Design the upright pin on which a robot's stop lever swings. Heights are from the upper face of the boss on the cast-iron base. The boss has a blind hole, 32 mm across and 45 mm deep. The lever is 40 mm thick, lies on the boss and has a lined bush of 35 mm bore. It must swing 34° either way and must not lift off.

When the axis hits its stop, a wall takes the direct push, but the lever still tips on the pin with a couple of 1.5 kN m. After a hard hit the lever is taken off for repair, so this pin has to come out again from above. A dog on the turret passes 54 mm from its axis. It works in dust and damp. Quantity: 3,000 a year.

Bending at the mouth of the hole decides the steel. A 32 mm section has a modulus of 3,217 mm³, so 1.5 kN m makes about 470 MPa. Structural steel would yield. Quenched and tempered 42CrMo4, at about 650 MPa, holds.

The pin is turned from bar in one piece. Its foot is 32.05 mm across and 44 mm long, a press fit that stops 1 mm short of the hole's floor. The journal is 34.96 mm, which leaves the bush 0.04 mm of play, and 40.5 mm high, so the lever is never pinched.

Above it a 55 mm head overlaps the bush and keeps the lever down. The head tapers to 42 mm, and a 35 mm neck is cut below its cap, where a puller's claws can grip to draw the press fit. Everything stays within a 27.5 mm radius, about half the room to the dog. The surface is blackened.

CAD program (OpenSCAD, mm):

```openscad
// Stop pivot.

$fn = 96;

LEAD_IN = 0.5;
SLIP = 0.04;
STOP_T = 40;
// the pivot's head: diameters, and heights over the base's boss
STOP_BELL = [55, 58];
STOP_NECK = [35, 72, 97];
STOP_CAP = [42, 103];
STOP_SEAT = [32, 45];
STOP_BUSH = 35;

seat_r = (STOP_SEAT[0] + 0.05) / 2;
seat_z = 1 - STOP_SEAT[1];
bush_r = (STOP_BUSH - SLIP) / 2;
bell_r = STOP_BELL[0] / 2;
bell_z = STOP_T + 0.5;
neck_r = STOP_NECK[0] / 2;
cap_r = STOP_CAP[0] / 2;

// (radius, z) up the pivot, with a lead-in chamfer on each free corner
STOP_PIVOT_LINE = [
    // seat
    [seat_r - LEAD_IN, seat_z],
    [seat_r, seat_z + LEAD_IN],
    [seat_r, 0],
    // bush
    [bush_r - LEAD_IN, 0],
    [bush_r, LEAD_IN],
    [bush_r, bell_z],
    // bell
    [bell_r - LEAD_IN, bell_z],
    [bell_r, bell_z + LEAD_IN],
    [bell_r, STOP_BELL[1]],
    [cap_r, STOP_NECK[1]],
    // neck
    [neck_r, STOP_NECK[1]],
    [neck_r, STOP_NECK[2]],
    // cap
    [cap_r, STOP_NECK[2]],
    [cap_r, STOP_CAP[1] - LEAD_IN],
    [cap_r - LEAD_IN, STOP_CAP[1]]
];

rotate_extrude()
    polygon(concat([[0, seat_z]], STOP_PIVOT_LINE, [[0, STOP_CAP[1]]]));
```
